On the operator's side of a welding carriage, two wheels and a chain case stand beside the chassis. A cover must keep hands and spatter off them. Quantity: 300 a year.

Datum: the chassis side face, measured outward; y along the carriage; z up from the steel plate.

- Fixing: two M4 threads in the side face at y −55 and 100, z 68. The chassis top is at z 80.
- Axles at y −80 and 85.1, z 25, end 60 mm out. Wheels are 50 mm in diameter.
- The chain case stands 1.5 to 31.5 mm out, with its top at z 61.
- A 10 mm shaft turns at y 0, z 50, and passes right through.
- A hand lever swings from 89 mm out, and the head of its grip screw from 85.7 mm; fingers must not be trapped behind it.
- A slide and its knob fill the space ahead of y −87, from z 50 up.
- Tacks 4 mm high must pass underneath.

A long cover with straight bends suits 1.5 mm 5052-H32 sheet, laser cut and bent four times, each time the same way. It needs no welding.

An 18 mm lip lies on the chassis side and takes the two screws. It ends 1 mm above the chain case's upper edge. A 20 mm lip would end 1 mm behind that edge, in a gap no wider than the bare sheet, and paint would jam it there. The top runs out level with the deck, and the skirt drops to 8 mm above the plate, twice the height of a tack.

The skirt's outer face is 64 mm out. Inside, that leaves 2.5 mm to the axle ends; outside, 25 mm to the lever, enough for fingers. The head of the grip screw leaves only 21.7 mm, which is 3.3 mm too little: that screw must be countersunk flush into the lever.

Holes of 9 mm in the skirt let a driver and the screw heads through to the lip. The turning shaft has a 13 mm hole, 1.5 mm clear all round.

The top runs from y −86, just short of the slide and its knob, to y 116. If it were 7 mm shorter, a finger could reach the top of the front wheel where it runs in under the slide. A skirt no longer than the top would leave the front 19 mm of that wheel bare, so below z 48 the skirt runs on under the slide to y −111, 6 mm past the wheel.

Both ends of the skirt are turned in 60 mm, to 4 mm from the chassis, because a wheel can draw a finger under an open end. Turned in only 30 mm, the rear end would leave a gap 17.5 mm high over the chain case, through which a finger reaches the rear wheel. The ends stand 4.4 mm clear of the wheels and 8.4 mm clear of the chain case. The rear one stops 4 mm below the top, which leaves room to fold the skirt down last.

The part in FreeCAD (millimetres):

```python
"""Chain guard. The chassis side face lies at x = -48, and outward is -X; y and z are the brief's."""

import math

import FreeCAD as App
import Part
from FreeCAD import Vector

X = Vector(1, 0, 0)
Y = Vector(0, 1, 0)
Z = Vector(0, 0, 1)
CLEAR = {3: 3.4, 4: 4.5, 5: 5.5, 6: 6.6, 8: 9, 10: 11}
LEFT = -48
DECK = 80
COVER_FRONT, COVER_REAR, COVER_LIP, COVER_HEM = -86, 116, 18, 8
SKIRT_FRONT, SKIRT_TOP, END_W = -111, 48, 60  # the skirt runs on under the slide, and both its ends are turned in
COVER_SCREW_Y, COVER_SCREW_Z, DRIVER_HOLE = (-55, 100), 68, 9
GUARD_W, GUARD_T = 64, 1.5
LIFT_Z = 50
LIFT_SHAFT = 10


def drilled(d, depth, y, z):
    """The drill that enters the skirt at y and z, and runs inward."""
    return Part.makeCylinder(d / 2, depth, Vector(skirt, y, z), X)


def strip(line, normal, t):
    """The section of a bent sheet: the metal lies left of the line, and each bend has an inner radius of one thickness.

    The bends are square left turns, seen against the normal.
    """
    ways = [(b - a).normalize() for a, b in zip(line, line[1:])]
    pairs = list(zip([ways[0], *ways], [*ways, ways[-1]]))
    other = [p + normal.cross(a + b) * (t / (1 + a.dot(b))) for p, (a, b) in zip(line, pairs)]
    bends = len(line) - 2
    corners = line + other[::-1]
    radii = [0] + [2 * t] * bends + [0, 0] + [t] * bends + [0]
    edges = []
    last = corners[-1]
    for i, (p, r) in enumerate(zip(corners, radii)):
        a = (p - corners[i - 1]).normalize()
        b = (corners[(i + 1) % len(corners)] - p).normalize()
        start, end = p - a * r, p + b * r
        edges.append(Part.LineSegment(last, start).toShape())
        if r:
            middle = p + (b - a) * (r * (1 - math.sqrt(0.5)))
            edges.append(Part.Arc(start, middle, end).toShape())
        last = end
    return Part.Face(Part.Wire(edges))


skirt, bend = LEFT - GUARD_W, 2 * GUARD_T + 1

line = [Vector(x, COVER_REAR, z)
        for x, z in ((LEFT, DECK - COVER_LIP), (LEFT, DECK), (skirt, DECK), (skirt, COVER_HEM))]
guard = strip(line, -Y, GUARD_T).extrude(Vector(0, COVER_FRONT - COVER_REAR, 0))

# room for the rear end's bend, and a relief above it
room = Part.makeBox(2 * bend, 2 * bend, DECK, Vector(skirt - bend, COVER_REAR - bend, -bend))
guard = guard.cut(room)

rear = [(skirt + END_W, COVER_REAR), (skirt, COVER_REAR), (skirt, 0)]
front = [(skirt, 0), (skirt, SKIRT_FRONT), (skirt + END_W, SKIRT_FRONT)]
for points, top in ((rear, DECK - bend - GUARD_T), (front, SKIRT_TOP)):
    line = [Vector(x, y, COVER_HEM) for x, y in points]
    end = strip(line, Z, GUARD_T).extrude(Vector(0, 0, top - COVER_HEM))
    guard = guard.fuse(end).removeSplitter()

for y in COVER_SCREW_Y:
    guard = guard.cut(drilled(DRIVER_HOLE, GUARD_T, y, COVER_SCREW_Z))
    guard = guard.cut(drilled(CLEAR[4], GUARD_W, y, COVER_SCREW_Z))
guard = guard.cut(drilled(LIFT_SHAFT + 3, GUARD_T, 0, LIFT_Z))

result = guard.removeSplitter()
Part.show(result)
```
